Two 12 V batteries stand end to end on the flat floor of a mower's control box. Each measures 77 × 181 × 167 mm, weighs 6.2 kg and has 1.5 mm chamfers along its bottom edges. A strap over the top holds them down and stops them moving lengthwise. Your part must stop them moving across their 77 mm width. It is spot-welded to the box's floor, which is 1.5 mm steel sheet, before the box is painted.

From the pair's centre, the box wall is 54 mm ahead and the next unit 60 mm behind. A flange with a nut under it overhangs the batteries, so they can rise only 49.5 mm from the box's floor before they must be moved back.

Reckon with 5 g from rough ground, across the width. The box is dry but warm. One per machine, 300 a year.

What is needed is a low fence on two sides, so I fold a shallow channel from 1.5 mm DC01 sheet. It is 78 mm wide inside, which gives each battery 0.5 mm a side. The bends have a 1.5 mm inside radius, and the batteries' own chamfers clear it.

The sides are 24 mm high outside, 22.5 mm above the tray's floor. A battery therefore passes over them well within the 48 mm of lift that the tray's own floor leaves it.

At 5 g the pair pushes with 12.4 × 9.81 × 5 = 608 N. If all of that acts at the top of one side, it bends the 320 mm long fold by 13.7 N m, or 114 MPa.

Six spot welds, three along each side, hold the tray to the box's floor. They share the 608 N in shear, about 100 N each. The push at the top of a side, 24 mm above the box's floor, also levers the tray up with 14.6 N m. With the spots 15 mm in from the bends, the row by that side holds this with 970 N, about 320 N a spot. One spot in 1.5 mm sheet bears several kilonewtons in shear and over one in pull.

The ends are open, as the strap does that work. The channel stops 21 mm short of the batteries' outer ends.

The model, in OpenSCAD:

```openscad
// Battery tray.

$fn = 96;

LIGHT = 1.5;
BATTERY = [77, 181, 167];
TRAY_L = 320;
TRAY_H = 24;

eps = 0.01;

// A section with square top corners and rounded bottom corners.
module trough(side, bottom, top, radius) {
    hull() {
        for (x = [-1, 1] * (side - radius))
            translate([x, bottom + radius])
                circle(r = radius);
        translate([-side, bottom + radius])
            square([2 * side, top - bottom - radius]);
    }
}

// The section of a folded sheet, with an inner bend radius equal to its thickness.
module folded(thickness, side, height) {
    difference() {
        trough(side, 0, height, 2 * thickness);
        trough(side - thickness, thickness, height + eps, thickness);
    }
}

module battery_tray() {
    side = BATTERY[0] / 2 + LIGHT + 0.5;
    rotate([90, 0, 0])
        linear_extrude(height = TRAY_L, center = true)
            folded(LIGHT, side, TRAY_H);
}

battery_tray();
```
